The base carries everything in a laboratory balance. Millimetres: x right, y back, z up from the bench, origin under the pan's centre.

- Feet: M8 studs at (±162, ±109), tips at z 34; wheels 41.5 across, tops at z 11, rising 3 in use.
- Weighing cell: seats at z 24, x −156 and −98; M5 screws at y ±17, 4 mm dowels at y 0.
- Overload: 1.5 mm pads at (±149, ±93), tops at z 89; 800 N on any one.
- Housing: outline 354 x 248; M4 at (±132, ±112), z 63.5; its lip hangs to z 61, inner face 1.5 inside the outline.
- Circuit board: M4 at x 26 and 116, y 58 and 100, z 32.
- Drive: M4 at (80, ±30), rest at (58, 2), z 27.3; sensor M3 at (58, 12.75 and 31.75), z 24.
- Front terminal: M4 at x −114 and −24, z 32 and 47; 16 mm cable spigot at x −69, z 38.
- Rear: ports 78 x 22 at x 71, z 40; their cover, 2 mm thick, lies flush round the right corner, from x 2 on the rear and y 71 on the side, up to z 58.5; cover screws M3 at x 11 and 146, z 40.
- Centre: 32 mm opening.
- 2,000 a year.

So many seats at different heights suit a casting, and 2,000 a year pays for the die. I use A380, with an outer wall of 3.7 mm at the shoulder growing to 4 mm at the floor through draft. Behind the port cover the recess takes 2 mm of it, which leaves 1.75 mm at the recess's top and 2 mm at the floor.

The cell's seats lie between two ribs 32 mm high that run the full length, so forces at the feet bend the seats little. The seats are hollow below and 4.5 mm thick.

Each overload pad stands on a pedestal that is cored from below, leaving walls and top about 3 mm thick. At the top the ring is 17 mm outside and 11 mm inside, 132 mm², so 800 N gives 6 MPa.

The corners are notched up to z 17.5 for the foot wheels, with 14.5 mm of M8 thread above. At the rim a tongue stands 2.1 mm inside the outline, behind the housing's lip, so liquid drips off outside it. Only seats, holes and threads are machined.

The part in build123d (millimetres):

```python
"""Base."""

from math import radians, tan
from build123d import *

BASE_L, BASE_W, BASE_R, BASE_WALL, BASE_DRAFT = 354, 248, 8, 3.7, 1
BASE_Z, FLOOR_Z, RIM_Z = 14, 17, 66
NOTCH, NOTCH_Z = 40, 17.5
FOOT_X = 162
FOOT_Y = 109
FOOT_BOSS_Z = 32
SEAT_Z, SEAT_T, RIB_Y, RIB_Z = 24, 4.5, 41, 49
PEDESTAL_X = 149
PEDESTAL_Y = 93
PEDESTAL_Z = 87.5
CAP_D = 32
COVER_Y, COVER_Z, COVER_T = 71, 58.5, 2
COVER_X, COVER_SCREWS, COVER_SCREW_Z = 2, (11, 146), 40
PORTS_X, PORTS_L, PORTS_Z, PORTS_H = 71, 78, 40, 22
LEDGE_Z = 63.5
SHOULDER_Z = 60.7
TONGUE_INSET = 2.1
LUG_X = 132
LUG_Y = 112
DAMPER_X = 154
CELL_W = 50
CELL_PADS = (-156, -98)
CELL_SCREW_Y = 17
CAM_X = 58
CAM_Y = -2
CAM_L = 25
FLAG_T = 1.5
BARRIER_PITCH = 19
DRIVE_Z = 27.3
BRACKET_T = 1.5
BEARING_Y = 8
MOTOR_Y = -6
SPACER_X = 80
SPACER_Y = 30
TERMINAL_X = -69
MOUNT_X = 45
MOUNT_Z = (32, 47)
SPIGOT_Z = 38
SPIGOT_D = 16
MAIN_AT = (PORTS_X, 85, 32)
MAIN_PITCH = (90, 42)
SIDES = (-1, 1)
UP = (0, 0, 1)
DOWN = (0, 0, -1)
FRONT = (0, -1, 0)
BACK = (0, 1, 0)
RIGHT = (1, 0, 0)


def corners(x, y, about=(0, 0)):
    return [(about[0] + i * x, about[1] + j * y) for i in SIDES for j in SIDES]


FEET = corners(FOOT_X, FOOT_Y)
PEDESTALS = corners(PEDESTAL_X, PEDESTAL_Y)
LUGS = corners(LUG_X, LUG_Y)
CELL_SCREWS = [(x, s * CELL_SCREW_Y) for x in CELL_PADS for s in SIDES]
CELL_DOWELS = [(x, 0) for x in CELL_PADS]
SPACERS = [(SPACER_X, s * SPACER_Y) for s in SIDES]
MAIN_SCREWS = corners(MAIN_PITCH[0] / 2, MAIN_PITCH[1] / 2, (MAIN_AT[0], MAIN_AT[1] - 6))
MOUNTS = [(TERMINAL_X + s * MOUNT_X, z) for s in SIDES for z in MOUNT_Z]
FLAG_Y = CAM_Y + CAM_L - FLAG_T / 2
BARRIER_SCREWS, DRIVE_PAD_Y = [(CAM_X, FLAG_Y + s * BARRIER_PITCH / 2) for s in SIDES], (MOTOR_Y + BRACKET_T + BEARING_Y) / 2


def block(x, y, length, width, radius, z0, z1, draft, mode=Mode.ADD):
    with BuildSketch(Plane((x, y, z0), RIGHT, (0, 0, z1 - z0))) as outline:
        RectangleRounded(length, width, radius)
    extrude(outline.sketch, abs(z1 - z0), taper=draft, mode=mode)


def post(places, tip_d, z0, z1, draft, mode=Mode.ADD):
    root_d = tip_d + 2 * abs(z1 - z0) * tan(radians(draft))
    with Locations(*[seat((x, y, z0), (0, 0, z1 - z0)) for x, y in places]):
        Cone(root_d / 2, tip_d / 2, abs(z1 - z0), align=ON_END, mode=mode)


def drill(points, way, d, depth):
    with Locations(*[seat(p, way) for p in points]):
        Cylinder(d / 2, depth, align=ON_END, mode=Mode.SUBTRACT)


def tap(points, way, d, depth, core_depth):
    """A blind thread, with its core hole running on."""
    drill(points, way, d, depth)
    drill(points, way, d - PITCH[d], core_depth)


def seat(point, way=UP):
    return Plane(point, z_dir=way).location


def at_z(places, z):
    return [(x, y, z) for x, y in places]


def level(part, z):
    """The edges that lie at height z."""
    return [e for e in part.edges() if all(abs((e @ t).Z - z) < 1e-3 for t in (0, 0.5, 1))]


ON_END = (Align.CENTER, Align.CENTER, Align.MIN)
PITCH = {3: 0.5, 4: 0.7, 5: 0.8, 8: 1.25}


def base_form(inset, bottom=BASE_Z):
    with BuildPart() as form:
        block(0, 0, BASE_L - 2 * inset, BASE_W - 2 * inset, BASE_R - inset, RIM_Z, bottom, BASE_DRAFT)
    return form.part


def foot_notches():
    for x, y in corners(BASE_L / 2, BASE_W / 2):
        block(x, y, 2 * NOTCH, 2 * NOTCH, 3, BASE_Z - 1, NOTCH_Z, 4, Mode.SUBTRACT)


def cover_patch(gap):
    """The part of the corner wall that the port cover takes."""
    with BuildPart() as patch:
        block(BASE_L / 2, BASE_W / 2, BASE_L - 2 * (COVER_X + gap), BASE_W - 2 * (COVER_Y + gap), 3, BASE_Z - 1, COVER_Z - gap, 1.5)
        add(base_form(COVER_T, BASE_Z - 2), mode=Mode.SUBTRACT)
    return patch.part


def port_window():
    with BuildPart() as window:
        with BuildSketch(Plane((PORTS_X, BASE_W / 2, PORTS_Z), RIGHT, FRONT)):
            RectangleRounded(PORTS_L + 1, PORTS_H + 1, 3)
        extrude(amount=6, taper=5)
    return window.part


def base_casting(stock=0.0):
    inner_y = BASE_W / 2 - BASE_WALL
    with BuildPart() as base:
        add(base_form(0))
        fillet(level(base, BASE_Z), 1)
        split(bisect_by=Plane.XY.offset(SHOULDER_Z), keep=Keep.BOTTOM)
        block(0, 0, BASE_L - 2 * TONGUE_INSET, BASE_W - 2 * TONGUE_INSET, BASE_R - TONGUE_INSET, SHOULDER_Z, LEDGE_Z, 3)
        block(0, 0, BASE_L - 2 * BASE_WALL, BASE_W - 2 * BASE_WALL, BASE_R - 2.5, RIM_Z, FLOOR_Z, 1.4, Mode.SUBTRACT)
        # Raised floor and boss over each foot, pedestals for the buffers, ribs that tie them together
        with BuildPart():
            for x, y in corners(BASE_L / 2, BASE_W / 2):
                block(x, y, 2 * NOTCH + 7, 2 * NOTCH + 7, 6, FLOOR_Z, NOTCH_Z + 3, 4)
            add(base_form(1), mode=Mode.INTERSECT)
        post(FEET, 14, NOTCH_Z + 3, FOOT_BOSS_Z, 2)
        post(PEDESTALS, 17, FLOOR_Z, PEDESTAL_Z, 1.4)
        for x, y in corners(DAMPER_X + 3, (RIB_Y + FOOT_Y) / 2 - 1):
            block(x, y, 4, FOOT_Y - RIB_Y - 2, 1.5, FLOOR_Z, FOOT_BOSS_Z - 1, 2.2)
        # Two long ribs, with the hollow seats of the cell between them
        for s in SIDES:
            block(0, s * RIB_Y, BASE_L - 4, 5.5, 1.5, FLOOR_Z, RIB_Z, 1.8)
        for x in CELL_PADS:
            block(x, 0, 22, 2 * RIB_Y, 1, FLOOR_Z, SEAT_Z - 1, 4)
            block(x, 0, 18, CELL_W + 2, 3, SEAT_Z - 1, SEAT_Z + stock, 4)
        # Seats of the adjustment drive and its light barrier
        post(SPACERS, 8.5, FLOOR_Z, DRIVE_Z + stock, 3)
        block(CAM_X, DRIVE_PAD_Y, 20, 5, 1.5, FLOOR_Z, DRIVE_Z + stock, 3)
        post(BARRIER_SCREWS, 7, FLOOR_Z, SEAT_Z, 3)
        # Bosses for board and housing, pads for terminal and port cover
        post(MAIN_SCREWS, 8, FLOOR_Z, MAIN_AT[2], 2)
        post(LUGS, 8, FLOOR_Z, LEDGE_Z, 1.4)
        for x, y in corners(LUG_X, (LUG_Y + inner_y) / 2 + 1):
            block(x, y, 4.6, 11, 1.5, FLOOR_Z, SHOULDER_Z - 1, 1.4)
        for s in SIDES:
            block(TERMINAL_X + s * MOUNT_X, 2 - inner_y, 11, 8, 1.5, FLOOR_Z, MOUNT_Z[1] + 5, 1.4)
        for x in COVER_SCREWS:
            block(x, inner_y - 2, 9, 8, 1.5, FLOOR_Z, COVER_SCREW_Z + 5, 1.4)
        fillet(level(base, FLOOR_Z), 1)
        # Cored from below
        foot_notches()
        add(cover_patch(0), mode=Mode.SUBTRACT)
        post(PEDESTALS, 11, BASE_Z, PEDESTAL_Z - 3, 1.4, Mode.SUBTRACT)
        fillet(level(base, PEDESTAL_Z - 3), 1)
        post(FEET, 5, NOTCH_Z, FOOT_BOSS_Z - 2, 2.7, Mode.SUBTRACT)
        for x in CELL_PADS:
            block(x, 0, 15, 2 * RIB_Y - 7, 4, BASE_Z, SEAT_Z - SEAT_T, 4.5, Mode.SUBTRACT)
        post([(0, 0)], CAP_D - 0.1, BASE_Z, FLOOR_Z + 1, 5, Mode.SUBTRACT)
        add(port_window(), mode=Mode.SUBTRACT)
    return base.part


with BuildPart() as base:
    add(base_casting())
    drill(at_z(FEET, NOTCH_Z), UP, 8, FOOT_BOSS_Z - NOTCH_Z)
    drill(at_z(CELL_SCREWS, SEAT_Z), DOWN, 5.5, SEAT_T)
    tap(at_z(LUGS, LEDGE_Z) + at_z(MAIN_SCREWS, MAIN_AT[2]), DOWN, 4, 8, 10)
    drill(at_z(CELL_DOWELS, SEAT_Z), DOWN, 4.03, SEAT_T)
    tap(at_z(SPACERS, DRIVE_Z), DOWN, 4, 7, 9)
    tap(at_z(BARRIER_SCREWS, SEAT_Z), DOWN, 3, 6.5, 7.7)
    drill([(TERMINAL_X, -BASE_W / 2, SPIGOT_Z)], BACK, SPIGOT_D + 1, 6)
    drill([(x, -BASE_W / 2, z) for x, z in MOUNTS], BACK, 4, 12)
    drill([(x, BASE_W / 2, COVER_SCREW_Z) for x in COVER_SCREWS], FRONT, 3, 12)

result = base.part
```
